- Removable front panel of a laboratory coater. The user takes it off each month to check the pump's oil.
- Opening: 482 mm wide and 135 high, bounded above by other panels. Datum: middle of its lower edge, on the face of the steel frame behind.
- The frame has M3 nuts at ±214 mm, at heights 7.5 and 129.5. It supports the panel round a window of 444 x 108 mm.
- A safety switch stands behind, 206 mm to the right and 91 up. Its plunger projects 3.5 mm from the frame's face and must be pressed flush; it pushes with an estimated 5 N.
- The cabinet's rim stands 10.5 mm in front of the frame; stay behind it.
- The panel must be earthed through its fixings.
- Oil drips and cleaning cloths; hands on the edges.
- 200 a year. The deburring tumbler takes pieces up to 300 mm.

The panel comes off often, so it should be light, and flat enough to work the switch every time. A plain plate of 5052 aluminium does both. At 2.5 mm thick it weighs 481 x 134 x 2.5 mm x 2.7 g/cm³ = 0.44 kg, a third of the same plate in steel.

The switch's plunger sits 8 mm from the line of the right-hand screws. Its 5 N would bow a 50 mm strip between those screws by about 0.03 mm, which is nothing against 3.5 mm of press.

The outline stays 0.4 mm inside the opening on every side, so the panel goes in without scraping its neighbours. Four 3.4 mm holes take M3 screws, with some play for the frame's tolerances.

It is laser cut and needs no bend. Being 481 mm long it won't go in the tumbler, so the edges are brushed to a 0.3 mm break for the user's fingers. Black paint covers it except under the screw heads, where bare metal makes the earth contact.

The part in CadQuery (millimetres):

```python
"""Lower panel. Seen from the front, x is to the right and y upward; z points outward.
Its outer face is z = 0, 2.5 mm in front of the frame, and the opening's lower edge is at y = 39: the brief's datum is (0, 39, -2.5)."""

import cadquery as cq

WIDTH = 520
BODY_H = 308
FOOT_H = 20
PAN = 19
EDGE_BREAK = 0.3  # round the outline, on both faces
TRAY_TOP, DECK_Z = FOOT_H + PAN, FOOT_H + BODY_H
DECK_LIP = DECK_Z - PAN
MID_Z = (DECK_LIP + TRAY_TOP) / 2
OPENING = WIDTH / 2 - PAN  # half of the 19 inch opening
PANEL_T = 2.5
PANEL_GAP = 0.4
EDGE_LINE, MID_LINE = 7.5, 5.5  # the screws from the opening's lower edge, and from its upper edge
MODULE_W = 110
GAUGE_SPAN, VALVE_SPAN, HT_SPAN = (-2 * MODULE_W, -MODULE_W), (-MODULE_W, 0), (0, 2 * MODULE_W)
SCREW_INSET = 6
MODULE_SCREWS_Y = [y for a, b in (GAUGE_SPAN, VALVE_SPAN, HT_SPAN) for y in (a + SCREW_INSET, b - SCREW_INSET)]
LOWER_SCREWS_Y = (MODULE_SCREWS_Y[0], MODULE_SCREWS_Y[-1])
LOWER_SCREWS = [(y, z) for y in LOWER_SCREWS_Y for z in (TRAY_TOP + EDGE_LINE, MID_Z - MID_LINE)]
CLEAR = {3: 3.4, 4: 4.5, 5: 5.5, 6: 6.6}

heights = (TRAY_TOP, MID_Z)

result = (
    cq.Workplane("XY")
    .center(0, sum(heights) / 2)
    .rect(2 * (OPENING - PANEL_GAP), heights[1] - heights[0] - 2 * PANEL_GAP)
    .extrude(-PANEL_T)
    .edges("|Z")
    .fillet(1)
    .faces("|Z")
    .edges()
    .chamfer(EDGE_BREAK)
    .copyWorkplane(cq.Workplane("XY"))
    .pushPoints(LOWER_SCREWS)
    .hole(CLEAR[3])
)
```
